In a robot's wrist a thin ball bearing, 60 × 78 × 10 mm, steadies one end of the tilting body. This part keeps the bearing in its housing. Datum: the housing's outer face, on the bearing's axis.

- The bearing's outer ring ends 0.3 mm below the face. It must keep that play, since the other end of the body locates it.
- The face is the top of a round boss of Ø91. A cover screw's boss beside it leaves room for Ø93.
- Four M3 threads on a circle of Ø85.5, at 45° to the belt.
- The inner ring, up to Ø66, turns and must run free.
- A belt, about 25 mm across its two runs, leaves from the axis in one direction, 3.7 mm above the face.
- Only small side forces reach the bearing. 300 a year.

The outer ring needs a lip over its edge and must not be clamped. A flat ring on the housing's face does both: it bridges the 0.3 mm and leaves the bearing that much play. It is laser cut from DC01 sheet and zinc plated.

The bore is Ø74, so the ring covers 2 mm of the bearing's edge all round and stays 4 mm clear of the turning inner ring. The outside is Ø92, which covers the whole face and clears the cover screw's boss by 0.5 mm.

Side forces are small, so 1.5 mm is enough, and the sheet stays 2.2 mm under the belt. An M3 cap head on top reaches 4.5 mm, higher than the belt's edge. With the holes at 45°, the heads stand beside the belt and not under it.

CAD program (build123d, mm):

```python
"""Bearing retainer."""

import math
from collections import namedtuple
from build123d import *

STOCK = 3  # on cast faces that are machined
GAUGE_D = 6
PITCH = {3: 0.5, 4: 0.7, 5: 0.8, 6: 1, 8: 1.25, 10: 1.5, 12: 1.75}
CLEAR = {3: 3.4, 4: 4.5, 5: 5.5, 6: 6.6, 8: 9, 10: 11, 12: 14}
J5_BEARING = (60, 78, 10)
RETAINER_D, RETAINER_PCD, RETAINER_T = 92, 85.5, 1.5


def polar(r, angle):
    return r * math.cos(math.radians(angle)), r * math.sin(math.radians(angle))


def circle_of(pcd, count, start=None):
    return [polar(pcd / 2, (180 / count if start is None else start) + 360 * k / count) for k in range(count)]


def outline(points):
    """A face through points (x, y) or (x, y, corner radius)."""
    area = sum(a[0] * b[1] - a[1] * b[0] for a, b in zip(points, [*points[1:], points[0]]))
    with BuildSketch() as sketch:
        Polygon(*[p[:2] for p in (points if area > 0 else points[::-1])], align=None)
        for p in points:
            if len(p) > 2:
                fillet(sketch.vertices().sort_by_distance((p[0], p[1], 0))[0], p[2])
    return sketch.sketch


def turned(profile, on=Plane.XY):
    """A profile of (diameter, z) or (diameter, z, corner radius), revolved about the plane's normal."""
    with BuildPart() as part:
        revolve(Plane.XZ * outline([(p[0] / 2, *p[1:]) for p in profile]), Axis.Z)
    return on * part.part


def rod(d, z0, z1, on=Plane.XY, bore=0):
    return turned([(bore, z0), (d, z0), (d, z1), (bore, z1)], on)


def prism(sketch, z0, z1, on=Plane.XY, taper=0):
    with BuildPart() as part:
        extrude(on.offset(z0) * sketch, abs(z1 - z0), on.z_dir * math.copysign(1, z1 - z0), taper=taper)
    return part.part


def arc_slot(r, width, angles, z0, z1, on):
    with BuildSketch() as slot:
        with BuildLine():
            path = CenterArc((0, 0), r, angles[0], angles[1] - angles[0])
        SlotArc(path, width)
    return prism(slot.sketch, z0, z1, on)


def cut(*solids):
    add(list(solids), mode=Mode.SUBTRACT)


Seat = namedtuple("Seat", "name plane d high cored lead slant", defaults=(0, 0, 45))
LeadIn = namedtuple("LeadIn", "name plane d lead")
Land = namedtuple("Land", "name plane size high r", defaults=(STOCK, 0))
Gallery = namedtuple("Gallery", "name planes d depth")
Reamed = namedtuple("Reamed", "name planes d depth through", defaults=(True,))
Groove = namedtuple("Groove", "name plane d width high angles", defaults=(None,))
Notch = namedtuple("Notch", "name plane length high")
Spotface = namedtuple("Spotface", "name planes d high")
Countersunk = namedtuple("Countersunk", "name planes d")
Tapped = namedtuple("Tapped", "name planes m depth through pitch", defaults=(False, None))


def tap_drill(hole):
    """Diameter and full depth of the hole that is drilled for a thread."""
    pitch = hole.pitch or PITCH[hole.m]
    return round(hole.m - pitch, 2), hole.depth + (0 if hole.through else 3 * pitch)


def reamer_drill(hole):
    return hole.d - 0.2, hole.depth + 1


def cutters(f):
    if isinstance(f, Seat):
        mouth = [(f.d, f.high - f.lead / math.tan(math.radians(f.slant))), (f.d + 2 * f.lead, f.high)] if f.lead else [(f.d, f.high)]
        return [turned([(0, 0), (f.d, 0), *mouth, (0, f.high)], f.plane)]
    if isinstance(f, LeadIn):
        return [turned([(0, 0), (f.d + 2 * f.lead, 0), (f.d - 4, -f.lead - 2), (0, -f.lead - 2)], f.plane)]
    if isinstance(f, Land):
        u, v = f.size[0] / 2, f.size[1] / 2
        return [prism(outline([(*p, f.r) if f.r else p for p in ((-u, -v), (u, -v), (u, v), (-u, v))]), 0, f.high, f.plane)]
    if isinstance(f, Groove):
        return [arc_slot((f.d - f.width) / 2, f.width, f.angles, 0, f.high, f.plane) if f.angles else rod(f.d, 0, f.high, f.plane, f.d - 2 * f.width)]
    if isinstance(f, Notch):
        with BuildSketch() as slot:
            with Locations((f.length / 2, 0)):
                SlotCenterToCenter(f.length, GAUGE_D)
        return [prism(slot.sketch, 0, f.high, f.plane)]
    if isinstance(f, (Tapped, Reamed)) and not f.through:
        d, deep = tap_drill(f) if isinstance(f, Tapped) else reamer_drill(f)
        tool = turned([(0, 0), (f[2], 0), (f[2], -f.depth), (d, -f.depth), (d, -deep), (0, -deep - 0.18 * d)])
    elif isinstance(f, Gallery):
        tool = turned([(0, 0), (f.d, 0), (f.d, -f.depth), (0, -f.depth - 0.18 * f.d)])
    elif isinstance(f, Spotface):
        tool = rod(f.d, 0, f.high)
    elif isinstance(f, Countersunk):
        tool = turned([(0, 0), (f.d, 0), (0, -f.d / 2)])
    else:
        tool = rod(f[2], -f.depth, 0)
    return [plane * tool for plane in f.planes]


def machine(features):
    cut(*[solid for feature in features for solid in cutters(feature)])


def disc(d, at=(0, 0)):
    return Pos(*at) * Face(Wire.make_circle(d / 2))


shape = disc(RETAINER_D)
thickness = RETAINER_T
holes = circle_of(RETAINER_PCD, 4)
d = CLEAR[3]
openings = [disc(J5_BEARING[1] - 4)]
features = ()

with BuildPart() as part:
    with BuildSketch():
        add(shape)
        for opening in openings:
            add(opening, mode=Mode.SUBTRACT)
        if holes:
            with Locations(*holes):
                Circle(d / 2, mode=Mode.SUBTRACT)
    extrude(amount=thickness)
    if features:
        machine(features)

result = part.part
```
